- The inner bone of a prosthetic thumb; it bends 50°.
- Datum: its pivot with the thumb open; x to the fingers, y out of the palm. Closing is clockwise.
- Pivot: fixed 3 mm pin between cheeks 7.8 mm apart.
- Drive: a 1.52 mm link on a 2 mm pin, 6 mm long, at (6.4, -7.7), held midway in this part; up to 450 N.
- Outer joint at (11.7, 40.2): 3 mm pin, held by this part. The thumb's end straddles it with a slot 3.5 mm wide that closes 4 mm beyond the axis. Up to 320 N.
- A collar hangs on that pin and on a 2 mm pin at (8.3, 34.4).
- A 1.52 mm rod runs alongside to the thumb's end, from a fixed 2 mm pin at (1.9, 4.1) that crosses this part's path.
- Grease; 200 a year.

Everything turns about parallel pins, so the frame is one flat profile milled from 7075, 7.7 mm thick to run between the cheeks. It is hard-anodised, because its sides rub between the cheeks.

Link and rod must both work in the middle of the frame, or they would twist it. One round saw cut, 1.7 mm wide, makes room for both and leaves 6 mm of metal at pivot and crank. The link's pin, 6 mm long, spans the cut and bears on 6 - 1.7 = 4.3 mm of it. The link's 450 N then gives 450 / (2 × 4.3) = 52 MPa at the crank hole, which 7075 bears easily.

The rod's fixed pin stands in the frame's way. A curved slot, 2.6 mm wide and centred on the pivot, lets the frame sweep past it through all 50°.

At the outer end the frame narrows to a tongue of 3.4 mm for the thumb's slot, with a 3.5 mm end radius. There 320 N on the 3 mm pin gives 31 MPa. The pins that belong to the frame are pressed in; only the pivot's eye, 3.03 mm, has clearance.

CAD program (FreeCAD, mm):

```python
"""Thumb frame. The brief's datum, the pivot, lies at (23.5, 15) here; x and y point the same way."""

import math
import FreeCAD as App
import Part
from FreeCAD import Vector

Z = Vector(0, 0, 1)


def polar(radius, angle):
    return Vector(radius * math.cos(math.radians(angle)), radius * math.sin(math.radians(angle)), 0)


LEAD_IN = 0.3
SLIT = 1.7
DOWEL = 2
BIG_DOWEL_SEAT = 2.99
BIG_DOWEL_EYE = 3.03
LINK_EYE = 2
RAIL = 7.8
THUMB_RANGE = 50
THUMB_PIVOT = Vector(23.5, 15, 0)
THUMB_CRANK = THUMB_PIVOT + polar(10, -50)
THUMB_ROD_R = 4.5
THUMB_ROD_ANGLE = 65
THUMB_JOINT, THUMB_AIM = Vector(35.2, 55.2, 0), 50
FRAME_W, FRAME_TONGUE, FRAME_STEP, FRAME_R = RAIL - 0.1, 3.4, -4.4, 3.5
FRAME_SAW = (Vector(36, 16, 0), 20)
COLLAR_PIN = Vector(-6.6, -1.1, 0)


def arcs_and_lines(spans):
    """A face bounded by arcs (start, middle, end) and the straight lines between them."""
    edges = []
    for (start, middle, end), (following, _, _) in zip(spans, spans[1:] + spans[:1]):
        if (end - start).Length > 1e-6:
            edges.append(Part.Arc(start, middle, end).toShape())
        if (following - end).Length > 1e-6:
            edges.append(Part.LineSegment(end, following).toShape())
    return Part.Face(Part.Wire(edges))


def belt(*wheels):
    """The outline that runs anticlockwise round wheels (centre, radius); a negative radius is a hollow."""
    normals, spans = [], []
    for (a, ra), (b, rb) in zip(wheels, wheels[1:] + wheels[:1]):
        normals.append(heading(b - a) - math.degrees(math.acos((ra - rb) / (b - a).Length)))
    for k, (centre, radius) in enumerate(wheels):
        turn = (normals[k] - normals[k - 1]) % 360 - 360 * (radius < 0)
        spans.append(tuple(centre + polar(radius, normals[k - 1] + turn * part) for part in (0, 0.5, 1)))
    return arcs_and_lines(spans)


def arc_slot(centre, radius, first, last, width):
    """A round-ended slot along an arc, anticlockwise from the first angle to the last."""
    middle = lambda angle: centre + polar(radius, angle)
    side = lambda r, angles: tuple(centre + polar(r, a) for a in angles)
    end = lambda angle, start: tuple(middle(angle) + polar(width / 2, angle + start + a) for a in (0, 90, 180))
    return arcs_and_lines([
        side(radius + width / 2, steps(first, last, 2)),
        end(last, 0),
        side(radius - width / 2, steps(last, first, 2)),
        end(first, 180),
    ])


def heading(v):
    return math.degrees(math.atan2(v.y, v.x))


def pin_hole(at, d, width, lead_in=True):
    """A reamed hole along Z through a piece of that width."""
    hole = Part.makeCylinder(d / 2, width, at - Z * (width / 2))
    if lead_in:
        depth = LEAD_IN / 2
        hole = hole.fuse(Part.makeCone(d / 2, d / 2 + depth, depth, at + Z * (width / 2 - depth)))
    return hole


def steps(start, end, count):
    return [start + (end - start) * k / count for k in range(count + 1)]


THUMB_TIP = App.Placement(THUMB_JOINT, App.Rotation(Z, THUMB_AIM))
FRAME_HOLES = [
    pin_hole(THUMB_PIVOT, BIG_DOWEL_EYE, FRAME_W),
    pin_hole(THUMB_CRANK, DOWEL, FRAME_W),
    pin_hole(THUMB_JOINT, BIG_DOWEL_SEAT, FRAME_W, lead_in=False),
    pin_hole(THUMB_TIP.multVec(COLLAR_PIN), DOWEL, FRAME_W),
]


def frame_slot():
    """The rod's fixed pin passes here."""
    return arc_slot(THUMB_PIVOT, THUMB_ROD_R, THUMB_ROD_ANGLE, THUMB_ROD_ANGLE + THUMB_RANGE, DOWEL + 0.6)


side = belt(
    (THUMB_CRANK, LINK_EYE),
    (Vector(35.5, 17, 0), -6),
    (Vector(38.3, 34, 0), -10),
    (THUMB_JOINT, FRAME_R),
    (Vector(29.5, 36, 0), 8.4),
    (THUMB_PIVOT + polar(THUMB_ROD_R, THUMB_ROD_ANGLE + THUMB_RANGE), 3.6),
    (THUMB_PIVOT, 4.4),
    (Vector(22.5, 5, 0), -5.4),
)
saw, saw_r = FRAME_SAW

part = side.translated(Z * (-FRAME_W / 2)).extrude(Z * FRAME_W)
part = part.cut(frame_slot().translated(Z * -FRAME_W).extrude(Z * (2 * FRAME_W)))
part = part.cut(Part.makeCylinder(saw_r, SLIT, saw - Z * (SLIT / 2)))
for bottom in (FRAME_TONGUE / 2, -FRAME_TONGUE / 2 - 4):
    cheek = Part.makeBox(12, 16, 4, Vector(FRAME_STEP, -8, bottom))
    part = part.cut(cheek.transformed(THUMB_TIP.toMatrix()))
for hole in FRAME_HOLES:
    part = part.cut(hole)

result = part.removeSplitter()
Part.show(result)
```
